- Holds the fixed end of the actuator that lifts the scrub deck of a self-driving floor scrubber.
- It hangs from the flat underside of a 6 mm steel tray, on the machine's centre line. That underside is the datum.
- The actuator runs forward and down from the pin. A water valve's M4 hole, tapped through the tray, lies 4 mm left of the centre line and 5 mm ahead of the pin. Its screw ends 1 mm short of the underside.
- The actuator ends in a fork with a 5.4 mm slot, 12 mm deep past its 6 mm pin. The fork's end reaches 8.4 mm from the pin's axis. The gearbox behind it has a corner 15 mm off the actuator's axis and 13 mm along from the pin.
- The pin should sit as close under the tray as the swing allows. The actuator swings between 28 and 49 degrees below horizontal.
- Force: 500 N along the actuator, 750 N peak, both ways.
- Spray of water and detergent.
- 1,500 a year.

The fork's slot sets the thickness: 5 mm plate leaves 0.2 mm on each side. I laser cut the lug from S235, weld it to the tray and powder coat both together. Some 0.08 mm of powder on each face leaves 0.12 mm of that gap.

The pin hole lies 11 mm below the tray. The fork's end needs 8.4 mm, which leaves 2.6 mm. At 28 degrees the gearbox corner rises 15 cos 28 − 13 sin 28 = 7.1 mm above the pin, so it clears as well.

The hole is 6.2 mm for the 6 mm pin, and about 6.04 mm once coated. The head ends 8 mm below the hole's centre and reaches 9.5 mm from it at the rounded corners, inside the 12 mm slot.

The foot is 24 mm wide along the pull. At 750 N the horizontal part is 662 N. On an 11 mm lever that gives 7.3 N m over 480 mm³, or 15 MPa. The vertical part, 352 N over 120 mm², adds 3 MPa, so the plate sees little.

The weld can't run all round. A fillet with a 3 mm throat stands 4.2 mm high, and beside the pin the fork's cheeks pass 2.6 mm under the tray. On the left it would also close the valve's hole. So I weld across both ends of the foot and 5 mm along the sides from there, but not along the left side at the front. The valve's hole is tapped before the lug goes on, because the lug covers 0.5 mm of its edge.

Spray would creep under the foot where the sides stay open, and powder doesn't close that seam. So after coating I run polyurethane sealant along them, with a screw in the valve's hole to keep it clear. The line is at most 1.5 mm high, which leaves the cheeks 1.1 mm.

The two end beads would do alone. 7.3 N m over 24 mm puts 304 N on each, and half the vertical part adds 176 N. With half the horizontal part, 331 N, that makes 583 N on 15 mm², or 39 MPa. A fillet in S235 takes some 200 MPa.

The part in build123d (millimetres):

```python
"""Anchor lug, drawn flat: y = 0 is the tray's underside and y points down from it; x points to the machine's rear, z to its right."""

import math
from build123d import *

LUG = 5
ANCHOR_RISE = 11
CUT = Mode.SUBTRACT
PLAN = Plane.XY


def path(points, closed=True):
    """Lines through (point, radius) corners, each corner rounded by its radius."""
    corners = []
    for k, (p, r) in enumerate(points):
        if not r or not closed and k in (0, len(points) - 1):
            corners.append((p, None, p))
            continue
        a, b = (points[k - 1][0] - p).normalized(), (points[(k + 1) % len(points)][0] - p).normalized()
        half = math.acos(a.dot(b)) / 2
        corners.append((p + a * r / math.tan(half), p + (a + b).normalized() * (r / math.sin(half) - r), p + b * r / math.tan(half)))
    edges = []
    for k, (start, middle, end) in enumerate(corners):
        if middle is not None:
            edges.append(Edge.make_three_point_arc(start, middle, end))
        following = corners[(k + 1) % len(corners)][0]
        if (closed or k < len(corners) - 1) and (following - end).length > 1e-5:
            edges.append(Edge.make_line(end, following))
    return Wire(edges)


def outline(plane, points, at=0):
    """A closed sketch of corners (u, v) or (u, v, radius), on a plane moved by at."""
    return path([(plane.from_local_coords((p[0], p[1], at)), p[2] if len(p) > 2 else 0) for p in points])


rise = ANCHOR_RISE
points = [(-12, 0), (12, 0), (8, rise + 8, 7), (-8, rise + 8, 7)]
t = LUG
holes = [(0, rise, 6.2)]
slots = ()

with BuildPart() as p:
    with BuildSketch():
        add(Face(outline(PLAN, points)))
        for u, v, d in holes:
            with Locations((u, v)):
                Circle(d / 2, mode=CUT)
        for u, v, d, travel, angle in slots:
            with Locations((u, v)):
                SlotCenterToCenter(travel, d, angle, mode=CUT)
    extrude(amount=t)

result = p.part
```
